- Pads the narrow edge of a sofa's arm, up the back, along the top and down the front, where hands and heads rest.
- Datum: the arm's lower rear corner. The padding lies on a card band whose outer face runs up at 11 mm, along the top at 569 mm and down at 919 mm. The card's upper corners have radii of 17 mm at the rear and 37 mm in front. It ends 20 mm above the datum at both ends.
- An 8 mm piping cord runs along each side of the edge. The clear width between the cords is 130 mm.
- A 1 mm velvet strip is stretched over it and turned under the arm.
- Two arms a sofa, 3,000 pieces a year.

The card already gives the edge its shape, so the padding can be one strip of even thickness that follows it. I use upholstery foam of 28 kg/m³, 10 mm thick: enough to hide the card under the hand, and thin enough to bend round the 17 mm corner without a cut.

The strip is 130 mm wide, so it fills the space between the two cords and neither lifts them nor leaves a hollow beside them. It is about 2.0 m long and runs up, over and down in one piece, with no joint on top to feel through the velvet.

Both ends stop with the card, 20 mm above the arm's lower edge. The velvet can then turn under the arm without a lump.

It is laser cut flat, bent round the arm and glued.

The model, in FreeCAD:

```python
"""Arm edge foam."""

import FreeCAD as App
import Part
from FreeCAD import Vector

CLOTH = 1  # velvet
PIPING_D = 8
ARM_L = 930
ARM_H = 580
ARM_T = 140
ARM_RADII = (20, 20, 48, 28)  # lower rear, lower front, upper front, upper rear
ARM_FOAM = 10
PIPING_IN = 1  # from the cloth's face to the middle of the cord
SEAM_IN = PIPING_IN + PIPING_D / 2


def edges_at(shape, x, y):
    """The edges along Z at x, y."""
    return [
        e
        for e in shape.Edges
        if all(abs(v.X - x) < 1e-6 and abs(v.Y - y) < 1e-6 for v in e.Vertexes)
    ]


def arm_block(inset, bottom, width):
    """The arm's side, drawn in at the ends and top, from the height bottom up."""
    block = Part.makeBox(
        ARM_L - 2 * inset, ARM_H - inset - bottom, width, Vector(inset, bottom, 0)
    )
    top = ARM_H - inset
    block = block.makeFillet(ARM_RADII[2] - inset, edges_at(block, ARM_L - inset, top))
    return block.makeFillet(ARM_RADII[3] - inset, edges_at(block, inset, top))


BOXING_W = ARM_T - 2 * SEAM_IN
inset = CLOTH
t = ARM_FOAM
width = BOXING_W
foot = ARM_RADII[0]

band = arm_block(inset, foot, width).cut(arm_block(inset + t, foot, width))

result = band
Part.show(result)
```
